Linear guide rails on a welded mast, whose wall is 8 mm thick, need a true seat, and this part provides it for half the length of one rail. From the rail's centreline: the rail is 34 mm wide, takes M8 screws every 80 mm that reach 13 mm below its foot, and must be held sideways along one edge, while the guide block runs 7.5 mm above the seat; the rail is 2,720 mm long, and the machine that finishes the seats takes half the mast at a time. A block pulls on the rail with up to 11 kN; at two rails a mast, 240 pieces are needed a year.

The mast's wall is neither flat nor thick enough to carry a rail directly, so a bar of S235 is welded on and machined afterwards, when the welding has done its warping.

The bar is 50 × 20 mm, sawn to 1,360 mm, half a rail. Milling takes 5 mm off most of its width. That leaves a seat 15 mm thick and a shoulder 13 mm wide for the rail's edge. The shoulder is 5 mm high, so the block passes 2.5 mm above it. The seat runs 3 mm past the rail on the open side.

Seventeen M8 threads at 80 mm pitch go through the 15 mm, enough for the screws' 13 mm. The end holes lie 40 mm from the ends, so the pitch carries on across the joint. If one screw took a block's whole pull, it would see 11,000 / 36.6 = 301 MPa.

The part in OpenSCAD (millimetres):

```openscad
// Rail strip. Its seat and the shoulder that the rail lies against, toward +y, are milled on the welded mast.

$fn = 96;
eps = 0.01;

// HGR35
rail_length = 2720;
rail_width = 34;
rail_pitch = 80;

strip_length = rail_length / 2;  // two lengths under each rail, as the router's table takes half the mast at a time
strip_width = 50;
strip_bar = 20;
strip_t = 15;
strip_beyond = 3;

strip_holes = [for (k = [0 : round(strip_length / rail_pitch) - 1]) (k + 0.5) * rail_pitch - strip_length / 2];

module slab(w, h, z0, z1) {
    translate([-w / 2, -h / 2, z0])
        cube([w, h, z1 - z0]);
}

difference() {
    translate([0, (strip_width - rail_width) / 2 - strip_beyond, 0])
        slab(strip_length, strip_width, 0, strip_bar);

    translate([0, (rail_width - strip_width) / 2, 0])
        slab(strip_length + 2 * eps, strip_width, strip_t, strip_bar + eps);

    for (x = strip_holes)
        translate([x, 0, -eps])
            cylinder(d = 8, h = strip_t + 2 * eps);
}
```
